- Shuts the end of a greased wheel hub and takes the wheel's side thrust.
- Datum: the hub's end face.
- Hub: bore 28 mm, its mouth rounded 1.7; end face 34 across. This part turns with it and should stay in by itself.
- Inside: a roller cage, 27.5 across, whose end is 6.35 mm from the datum. It must stay free.
- Outside: a fixed steel guard, flat out to radius 19.9, 2.25 from the datum. Its collar, 21.4 across, passes through this part; the bend between them has a 0.8 mm radius.
- 0.25 mm of float is wanted on each side.
- Thrust: 100 N, from 2,010 N on a 5% slope, rubbing at about 105 turns a minute.
- Lithium grease inside, dust outside, -15 to +50 °C.
- 200,000 a year, two per wheel.

It rubs on steel with little grease, so it is injection moulded in PA6. The flange is 36 mm across and 2 thick, which leaves 0.25 mm to the guard. It bears on a ring between radii 11.6 and 18, about 595 mm², so 100 N gives only 0.17 MPa.

A spigot 6 mm long and 28.1 across is pressed 0.1 tight into the bore and ends 0.35 mm short of the cage. Moulding can scatter by more than 0.1, so some will fit loosely; the guard then keeps them in. The spigot is hollow with a 2 mm wall, to match the flange, and tapers inside by 0.35 for the core. A 0.4 mm chamfer leads it in.

The 22 mm hole runs 0.3 mm off the guard's collar, a gap that holds grease without rubbing. Its outer edge has a 0.6 mm chamfer to clear the collar's bend.

CAD program (CadQuery, mm):

```python
"""End washer. Pressed into the hub's end. It keeps rollers and grease in, runs close round the guard's collar, and takes the side thrust."""

import cadquery as cq

MOULD_FILLET = 0.5
PRESS = 0.1
HUB_BORE = 28
SLEEVE_CHAMFER = 0.4
WASHER_D, WASHER_BORE, WASHER_T, WASHER_SPIGOT, WASHER_RELIEF = 36, 22, 2, 6, 0.6
CORE_DRAFT = 0.35

spigot = (HUB_BORE + PRESS) / 2
hollow = spigot - WASHER_T
washer = (
    cq.Workplane("XZ")
    .polyline([
        (WASHER_BORE / 2, 0),
        (hollow, 0),
        (hollow + CORE_DRAFT, -WASHER_SPIGOT),
        (spigot - SLEEVE_CHAMFER, -WASHER_SPIGOT),
        (spigot, -WASHER_SPIGOT + SLEEVE_CHAMFER),
        (spigot, 0),
        (WASHER_D / 2, 0),
        (WASHER_D / 2, WASHER_T),
        (WASHER_BORE / 2 + WASHER_RELIEF, WASHER_T),
        (WASHER_BORE / 2, WASHER_T - WASHER_RELIEF),
    ])
    .close()
    .revolve(360, (0, 0, 0), (0, 1, 0))
)

# both roots of the spigot, where it meets the flange
washer = (
    washer.edges("%CIRCLE")
    .filter(lambda e: abs(e.Center().z) < 0.01 and hollow - 0.01 < e.radius() < spigot + 0.01)
    .fillet(MOULD_FILLET)
)

result = washer
```
